- Four of these stand at the corners of a transformer coil, between its inner and outer windings. They keep an air duct open at front and back.
- Datum: the coil's axis.
- Inside: a finished winding, 148 mm wide and 292 mm deep, with 31 mm corner radii, 310 mm high.
- Outside: insulation and then strip are wound on under tension. They must lie 12 mm further out at front and back, and no further out at the sides.
- Duct: 12 mm deep, open for 86 mm across the middle of each end.
- No hollow may remain beside the duct, and no sharp edge may press into the insulation.
- Class F heat; varnished and baked in place.
- 7,200 a year, with no money for moulds.

The outer turns follow the same 31 mm corner as the inner ones, only moved 12 mm outward. The space between two such arcs is a crescent, and the stick fills it.

At the duct it has a flat face 12 mm deep, 43 mm from the coil's axis, so a pair leaves the 86 mm opening. From there it thins round the corner towards the side, where nothing may be added. Left alone it would run out to a feather edge that splits and cuts. I end it where it is still about 1 mm thick.

The section is the same all along, so it can be bought as pultruded glass-polyester profile and sawn to 310 mm, the height of the winding. The crescent isn't a catalogue section: the pultruder needs a die for it, to be paid for through the price of some 2.2 km a year. Its fibres run lengthwise, it insulates, and varnish bonds it to the turns. One section serves all four corners, turned end for end.

The model, in FreeCAD:

```python
"""Middle duct stick."""

import math

import FreeCAD as App
import Part
from FreeCAD import Vector

LIMB = 86
STACK = 186
PAD_T = 4
WEDGE_T = 3
CLAMP_IN = STACK / 2 + PAD_T
COIL_H = 334
MARGIN = 12                                 # from the conductor to the coil's end
WINDING_H = COIL_H - 2 * MARGIN
BORE_Y, BORE_R = CLAMP_IN + WEDGE_T, 2
FORMER_T = 3
FORMER_END = 8
FORMER_Y, FORMER_R = BORE_Y + FORMER_END, BORE_R + FORMER_T
SECONDARY_T = 26
PRIMARY_T = 22
BARRIER_T = 2
DUCT = 12                                   # the builds of the windings place the ducts
BARRIER_OUT = SECONDARY_T + BARRIER_T
UNDER_DUCT = (SECONDARY_T / 2, SECONDARY_T, BARRIER_OUT + PRIMARY_T / 2)  # what is wound on the former before each duct

n = 1

# The turns' corners are centred in line with the limb's side, where the stick begins
radius = FORMER_R + UNDER_DUCT[n]
inner = Vector(LIMB / 2, FORMER_Y - FORMER_R + n * DUCT, -WINDING_H / 2)
outer = inner + Vector(0, DUCT, 0)
tail = math.asin(1 / 4)                     # the stick's tail stops short of a feather edge


def on_corner(centre, angle):
    """The point of a turn's corner at an angle from +x."""
    return centre + Vector(radius * math.cos(angle), radius * math.sin(angle), 0)


inner_top = on_corner(inner, math.pi / 2)
inner_tail = on_corner(inner, tail)
outer_top = on_corner(outer, math.pi / 2)
outer_side = on_corner(outer, 0)
outer_tail = Vector(outer_side.x, inner_tail.y, outer_side.z)

profile = Part.Wire([
    Part.Arc(inner_top, on_corner(inner, (tail + math.pi / 2) / 2), inner_tail).toShape(),
    Part.LineSegment(inner_tail, outer_tail).toShape(),
    Part.LineSegment(outer_tail, outer_side).toShape(),
    Part.Arc(outer_side, on_corner(outer, math.pi / 4), outer_top).toShape(),
    Part.LineSegment(outer_top, inner_top).toShape(),
])
stick = Part.Face(profile).extrude(Vector(0, 0, WINDING_H))

result = stick
Part.show(result)
```
